Juice drips from a window under a press housing and has to reach a dish at the side. Positions are forward from the housing's rear face; heights are from its axis, 150 mm above the worktop.

- The window spans 20 to 70 mm.
- The housing's neck is 48 mm in diameter to 15.3, where a lead-in 2 mm long takes 0.9 mm off its radius. Its underside has a groove from 10 to 12.2, 0.8 mm deep, with a 40° ramp out of it toward the front.
- The nose, 22 mm wide, reaches from +11 to −14.5 and ends at 106.7 on top and 111.5 below. A pointed rib on top, 3 mm wide, rises to +15.
- A clamping nut fills the space up to 8.2.
- Pulp falls at 111.5 and must miss the tray.
- A boss at 94.5 reaches 24 mm from the axis; the tray passes over it from the front, while the boss's screw and knob and the housing's splash cover are off.

An 80 mm high dish must fit below, and juice must fall at least 75 mm from the pulp. The tray clips on by hand and releases at 10 to 40 N. Fruit acid, hand washing, 100,000 a year.

Polypropylene stands the acid and flexes enough to clip, so the tray is one injection moulding with 1.8 mm walls and 2° of draft.

Two end walls, at 9.5 and 105.2 mm, hang it on neck and nose. The large opening has a flat underneath that catches 0.7 mm in the neck's groove. The arch above it is thinned into a spring, and its opening passes over the boss. Release is estimated at 16 to 20 N, to be tested. The small opening has a slot for the rib, which keeps the tray upright. This opening's top is at +11, so it rests on the nose, with 0.4 mm of play underneath; 0.2 mm lower, it would overlap the top of the nose and the tray would ride up at the front.

The floor falls 15° to a 30 mm wide spout about 77 mm to the side, and a steeper gutter gathers the stream. The lowest point is 55 mm below the axis, which leaves 95 mm for the dish. The spout's nearest edge is about 83 mm from the near side of the nose, where the pulp falls. The floor also leans 4° lengthwise, so some juice runs beside the gutter but still leaves by the spout.

The model, in FreeCAD:

```python
"""Juice tray. x = 0 is the housing's rear face, with forward toward -x; z = 0 is the housing's axis, and the spout is toward -y."""

import FreeCAD as App
import Part
from FreeCAD import Vector
from math import radians, sin, tan

NECK_D = 48
NOSE_R = 11
NOSE_DROP = 3.5
KEY_W = 3
KEY_Z = 15
SHELL, DRAFT, PLAY = 1.8, 2, 0.2
TRAY_BARB = 0.7
RELIEF_R, RELIEF_Z, NIB_R = 25.2, 2, 4  # thin the large arch to a spring that rests on the neck
TRAY_X0, TRAY_X1 = -9.5, -105.2  # at the height of the axis; clears the clamping nut, which ends at 8.2
BIG_ARCH_R, SMALL_ARCH_R = 32, 19.5
BACK_Y0, BACK_Y1, BACK_Z = 38, 30, -4  # back wall
FLOOR_Z, FLOOR_FALL, FLOOR_LEAN, FLOOR_EDGE = -32, 15, 4, 5
SPOUT_Y, SPOUT_Z, SPOUT_FOOT = -76, -45, -60
GUTTER_X, GUTTER_Y, GUTTER_R, GUTTER_DEPTH, GUTTER_BLEND = -44, -12, 6.5, 4, 1
TRAY_PLAN = [(TRAY_X0, BACK_Y0, 7), (-25, BACK_Y0, 40), (TRAY_X1, BACK_Y1, 7), (TRAY_X1, -20, 20), (-99.5, -33, 10),
             (-64, -72, 10), (-61, -100, 0), (-28, -100, 0), (-26, -59, 25), (TRAY_X0, -38, 15)]
BIG_RIM = [(-BIG_ARCH_R - 1, -17, 12), (-50, -29, 40)]
SMALL_RIM = [(-SMALL_ARCH_R - 1, -12, 10), (-65, -34.5, 10)]


def rounded_outline(corners):
    """A wire through (u, v, corner radius) points."""
    points = [Vector(u, v, 0) for u, v, _ in corners]
    turns = []  # start, middle and end of each corner's arc
    for i, (point, (_, _, radius)) in enumerate(zip(points, corners)):
        back = (points[i - 1] - point).normalize()
        ahead = (points[(i + 1) % len(points)] - point).normalize()
        half = back.getAngle(ahead) / 2
        reach = radius / tan(half)
        middle = (back + ahead).normalize() * (radius / sin(half) - radius)
        turns.append((point + back * reach, point + middle, point + ahead * reach))

    edges = []
    for i, (start, middle, end) in enumerate(turns):
        edges.append(Part.makeLine(turns[i - 1][2], start))
        if corners[i][2]:
            edges.append(Part.Arc(start, middle, end).toShape())
    return Part.Wire(edges)


def tray_tub(inset):
    """The tray's outer form (inset 0) or its room (inset SHELL), before the rim is cut."""
    top = BIG_ARCH_R + 10
    height = top + 70
    lean, fall = tan(radians(FLOOR_LEAN)), tan(radians(FLOOR_FALL))
    floor_normal = Vector(lean, -fall, 1).normalize()

    upper = rounded_outline(TRAY_PLAN).makeOffset2D(top * tan(radians(DRAFT)) - inset, join=2).Wires[0]
    lower = upper.makeOffset2D(-height * tan(radians(DRAFT)), join=2).Wires[0]
    walls = Part.makeLoft(
        [upper.translated(Vector(0, 0, top)), lower.translated(Vector(0, 0, top - height))], True, True
    )
    above_floor = Part.makeBox(400, 400, 200, Vector(-200, -200, 0))
    above_floor.Placement = App.Placement(
        Vector(TRAY_X0, 0, FLOOR_Z) + floor_normal * inset, App.Rotation(Vector(0, 0, 1), floor_normal)
    )
    tub = walls.common(above_floor)
    floor = min(tub.Faces, key=lambda face: face.CenterOfMass.dot(floor_normal))
    floor_edges = sorted(floor.Edges, key=lambda edge: edge.CenterOfMass.y)[1:]  # all but the one at the spout
    tub = tub.makeFillet(FLOOR_EDGE - inset, floor_edges)

    # Gutter: a round channel that falls more steeply than the floor
    head, tail = (
        Vector(GUTTER_X, y, FLOOR_Z + y * fall - (GUTTER_X - TRAY_X0) * lean) for y in (GUTTER_Y, SPOUT_Y)
    )
    run = tail - floor_normal * GUTTER_DEPTH - head
    gutter = Part.makeCylinder(
        GUTTER_R + SHELL - inset, run.Length + 10, head + floor_normal * (GUTTER_R + SHELL), run
    )
    tub = tub.fuse(gutter)
    gutter_edges = [
        edge for edge in tub.Edges
        if isinstance(edge.Curve, Part.Ellipse) and abs(edge.CenterOfMass.x - GUTTER_X) < GUTTER_R + SHELL
    ]
    return tub.makeFillet(GUTTER_BLEND + inset, gutter_edges)


def tray_rim():
    """All that lies under the tray's rim and its two arches."""
    halves = []
    for radius, rim, blend, reach in ((BIG_ARCH_R, BIG_RIM, 1, 80), (SMALL_ARCH_R, SMALL_RIM, 4, -80)):
        outline = rounded_outline(
            [(60, -80, 0), (60, BACK_Z, 0), (radius + 0.2, BACK_Z, blend), (radius, 0, 0), (-radius, 0, 0), *rim,
             (SPOUT_Y, SPOUT_Z, 6), (SPOUT_Y - 4, SPOUT_FOOT, 0), (-100, SPOUT_FOOT, 0), (-100, -80, 0)]
        )
        right, left = Vector(radius, 0, 0), Vector(-radius, 0, 0)
        arch = Part.Wire([Part.Arc(right, Vector(0, radius, 0), left).toShape(), Part.makeLine(left, right)])
        along = Vector(0, 0, reach)
        halves.append(Part.Face(outline).extrude(along).fuse(Part.Face(arch).extrude(along)))
    rim = halves[0].fuse(halves[1]).removeSplitter()
    # Stand it up: x to y, y to z, z to x
    rim.Placement = App.Placement(Vector(GUTTER_X, 0, 0), App.Rotation(Vector(1, 1, 1), 120))
    return rim


def neck_opening():
    """The tray hangs on the neck, so its play lies underneath."""
    x = TRAY_X0 - 4
    forward = Vector(1, 0, 0)
    neck = Part.makeCylinder(NECK_D / 2 + PLAY, 8, Vector(x, 0, 0), forward)
    relief = Part.makeCylinder(RELIEF_R, 8, Vector(x, 0, RELIEF_Z), forward)
    nib = Part.makeCylinder(NIB_R, 8, Vector(x, 0, NECK_D / 2 + NIB_R), forward)
    # The flat underneath is the barb
    barb = Part.makeBox(8, NECK_D, 2, Vector(x, -NECK_D / 2, TRAY_BARB - NECK_D / 2 - 2))
    return neck.fuse(relief).cut(nib).cut(barb)


def nose_opening():
    """For the nose and its key. Its top rests on the nose, so the play lies underneath."""
    x = TRAY_X1 - 4
    radius = NOSE_R + PLAY
    key_w, key_z = KEY_W + 3 * PLAY, KEY_Z + 1.5 * PLAY
    top, bottom = -PLAY, -PLAY - NOSE_DROP
    slot = Part.Wire([
        Part.Arc(Vector(x, radius, top), Vector(x, 0, top + radius), Vector(x, -radius, top)).toShape(),
        Part.makeLine(Vector(x, -radius, top), Vector(x, -radius, bottom)),
        Part.Arc(Vector(x, -radius, bottom), Vector(x, 0, bottom - radius), Vector(x, radius, bottom)).toShape(),
        Part.makeLine(Vector(x, radius, bottom), Vector(x, radius, top)),
    ])
    nose = Part.Face(slot).extrude(Vector(8, 0, 0))
    key = Part.makeBox(8, key_w, key_z, Vector(x, -key_w / 2, 0))
    key = key.makeFillet(0.5, [edge for edge in key.Edges if edge.BoundBox.XLength > 7])
    return nose.fuse(key)


result = (
    tray_tub(0)
    .cut(tray_tub(SHELL))
    .common(tray_rim())
    .cut(neck_opening())
    .cut(nose_opening())
)
Part.show(result)
```
